- Function: last gear and output shaft of a micro servo, turning 95 degrees each way between stops.
- Datum: its axis; z = 0 lies 0.05 mm above the gear beneath.
- Driven at 25:9 by a nine-tooth pinion, module 0.35, 25 degrees, shift +0.3, 6.0 mm away, up to z 3.7.
- Case: bore 4.87 mm from z 4.75 to 5.85; ceiling z 4.75; side wall radius 4.85.
- Stop block on the case: 25 degrees each side of the pinion's direction, outside radius 2.5, from z 3.85 up.
- Steel spindle from below: 1.3 mm, top z 4.5, with a flat 0.4 mm off axis along its last 2.4 mm. It must turn with the gear.
- Horn: standard 21-tooth, 4.8 mm spline from z 6.15 to the tip at 8.55, held by a 2 x 4 mm tapping screw.
- Stall: 150 N mm, with 33 N sideways 3.4 mm above the tip.
- -10 to 50 °C; 200,000 a year.

Teeth, journal, spline and stop lug all carry the output torque, so they are one moulding with no joint between them. At stall the teeth take 34 N. Over a 3.7 mm face that is about 34 / (3.7 x 0.35 x 0.4) = 66 MPa, which calls for nylon with 30% glass.

The lug is 120 degrees wide. With the 50-degree block it leaves 95 degrees each way. It stands 0.9 mm above the teeth and clears the ceiling by 0.15 mm.

A ring 2.5 mm deep is cored out from below between hub and rim. It leaves a 1.2 mm web, so the gear shrinks more evenly. Three gates lie in dimples on the underside of the rim.

The spindle's seat starts round, then funnels on to a flat, so the spindle enters straight and fits one way only. The press is 0.015 mm. The horn screw's 1.6 mm pilot goes 3.5 mm deep and leaves 0.55 mm above the seat.

CAD program (CadQuery, mm):

```python
"""Output gear. Its underside is z = 0."""

from math import acos, cos, pi, radians, sin, sqrt, tan
import cadquery as cq

DECK = 17.0
TOWER = 28.3
TOWER_ROOF_T = 1.1
PLAY = 0.05
STAGE_4 = dict(module=0.35, angle=25, wheel=25, wheel_shift=-0.15, backlash=0)
THINNING, FLANK_DEPTH = 0.05, 0.8  # in modules; below the flank the root is a full round
WHEEL_GAP, GEAR_1_FACE, GEAR_2_FACE, GEAR_3_FACE, OUTPUT_FACE = 0.3, 0.8, 1.3, 2.2, 3.7
GEAR_1_Z = DECK + 0.25
GEAR_2_Z = GEAR_1_Z + GEAR_1_FACE + WHEEL_GAP
GEAR_3_Z = GEAR_2_Z + GEAR_2_FACE + WHEEL_GAP
OUTPUT_Z = GEAR_3_Z + GEAR_3_FACE + WHEEL_GAP
GATES = 3
DIMPLE_D = 1.0
DIMPLE_H = 0.2
PRESS = 0.015
BLEND_R, LEAD_IN, END_PLAY = 0.25, 0.3, 0.15  # inside corners, bore mouths, axial room
SHAFT_D, SHAFT_TIP, SHAFT_EDGE = 4.8, 31.0, 0.45
SPLINE_TEETH, SPLINE_DEPTH = 21, 0.2
SHAFT_MOUTH_D, SHAFT_MOUTH_H = 2.4, 0.5
SHAFT_PILOT, SHAFT_PILOT_DEPTH = 1.6, 3.5
OUTPUT_HUB_R, OUTPUT_RIM_R, OUTPUT_WEB, OUTPUT_GATE_R = 1.75, 2.8, 1.2, 3.2
TRAVEL, STOP_ANGLE = 95, 25  # each way from the centre: to the stop, and half the stop block
LUG_R = 4.65
SPINDLE_D = 1.3
SPINDLE_SEAT = 4.5
FLAT_Y, FLAT_L = 0.4, 2.4  # one flat at each end: its distance from the axis, and its length


def polar(r, angle):
    return r * cos(angle), r * sin(angle)


def teeth(stage, count, shift, addendum, toward, relief=0.0, backlash=0.0):
    """Spur outline with the middle of one tooth at the angle toward; each flank is an arc through three points of the involute, and each root an arc tangent to two flanks."""
    module, alpha = stage["module"], radians(stage["angle"])
    pitch_r = module * count / 2
    base_r = pitch_r * cos(alpha)
    foot_r, tip_r = max(pitch_r + module * (shift - FLANK_DEPTH - relief), base_r), pitch_r + module * (shift + addendum)

    def half(r):
        roll = acos(base_r / r)
        return (pi / 2 + 2 * shift * tan(alpha) - THINNING - backlash) / count + tan(alpha) - alpha - tan(roll) + roll

    mid_r = 0.55 * foot_r + 0.45 * tip_r
    step, foot, flank, tip = 2 * pi / count, half(foot_r), half(mid_r), half(tip_r)
    gap = step / 2 - foot
    root_r = foot_r * (cos(gap) - sin(gap) * tan((pi / 2 - gap - acos(base_r / foot_r)) / 2))
    outline = cq.Workplane("XY").moveTo(*polar(foot_r, radians(toward) - foot))
    for k in range(count):
        mid = radians(toward) + k * step
        outline = (
            outline.threePointArc(polar(mid_r, mid - flank), polar(tip_r, mid - tip))
            .lineTo(*polar(tip_r, mid + tip))
            .threePointArc(polar(mid_r, mid + flank), polar(foot_r, mid + foot))
            .threePointArc(polar(root_r, mid + step / 2), polar(foot_r, mid + step - foot))
        )
    return outline.close()


def wheel(stage, toward):
    """A gap points at the pinion."""
    count = stage["wheel"]
    return teeth(stage, count, stage["wheel_shift"], 1.0, toward + 180 / count, backlash=stage["backlash"])


def spline(d):
    step = 2 * pi / SPLINE_TEETH
    form = [(0, -0.2), (0, 0.2), (SPLINE_DEPTH, 0.42), (SPLINE_DEPTH, 0.58)]
    points = [polar(d / 2 - sunk, (k + at) * step) for k in range(SPLINE_TEETH) for sunk, at in form]
    return cq.Workplane("XY").polyline(points).close()


def sector(r, start, end, z):
    rim = [polar(r, radians(a)) for a in (start, (start + end) / 2, end)]
    return cq.Workplane("XY", origin=(0, 0, z)).lineTo(*rim[0]).threePointArc(rim[1], rim[2]).close()


def flat_bore(d, flat_y):
    """The section of a bore for the spindle's flat."""
    x = sqrt((d / 2) ** 2 - flat_y**2)
    return cq.Workplane("XY").moveTo(-x, flat_y).threePointArc((0, -d / 2), (x, flat_y)).close()


lug, journal, tip = TOWER - TOWER_ROOF_T - END_PLAY - OUTPUT_Z, TOWER + 0.1 - OUTPUT_Z, SHAFT_TIP - OUTPUT_Z
shaft = (
    cq.Workplane("XY")
    .circle(SHAFT_D / 2 + 0.01)
    .extrude(tip)
    .faces(">Z")
    .edges()
    .chamfer(SHAFT_EDGE)
    .intersect(spline(SHAFT_D).extrude(tip))
)
gear = shaft.union(cq.Workplane("XY").circle(SHAFT_D / 2).extrude(journal))
gear = gear.union(wheel(STAGE_4, 0).extrude(OUTPUT_FACE))

# Stop lug: its radial ends meet the block in the tower
gear = gear.union(sector(LUG_R, TRAVEL + STOP_ANGLE, 360 - TRAVEL - STOP_ANGLE, OUTPUT_FACE).extrude(lug - OUTPUT_FACE))

# Coring between hub and rim, and the gates' dimples
core_h = OUTPUT_FACE - OUTPUT_WEB
draft = core_h * tan(radians(2))
coring = (
    cq.Workplane("XZ")
    .polyline([(OUTPUT_HUB_R, 0), (OUTPUT_RIM_R, 0), (OUTPUT_RIM_R - draft, core_h), (OUTPUT_HUB_R + draft, core_h)])
    .close()
    .revolve(360, (0, 0), (0, 1))
    .faces(">Z")
    .edges()
    .fillet(BLEND_R)
)
dimples = cq.Workplane("XY").polarArray(OUTPUT_GATE_R, 0, 360, GATES).circle(DIMPLE_D / 2).extrude(DIMPLE_H)
gear = gear.cut(coring).cut(dimples)

# The spindle's seat: round at the mouth, then a funnel on to the flat that clocks it to the lug
mouth = cq.Solid.makeCone(SPINDLE_D / 2 + LEAD_IN / 2, SPINDLE_D / 2 - PLAY, LEAD_IN)
funnel = cq.Solid.makeCone(SPINDLE_D / 2 - PLAY, FLAT_Y - PLAY, LEAD_IN, cq.Vector(0, 0, SPINDLE_SEAT - FLAT_L))
gear = (
    gear.cut(cq.Workplane(obj=mouth))
    .cut(cq.Workplane("XY").circle((SPINDLE_D - PRESS) / 2).extrude(SPINDLE_SEAT - FLAT_L))
    .cut(cq.Workplane(obj=funnel))
    .cut(flat_bore(SPINDLE_D - PRESS, FLAT_Y - PRESS / 2).extrude(SPINDLE_SEAT))
)

result = (
    gear.faces(">Z")
    .workplane(origin=(0, 0, tip))
    .cboreHole(SHAFT_PILOT, SHAFT_MOUTH_D, SHAFT_MOUTH_H, SHAFT_PILOT_DEPTH)
)
```
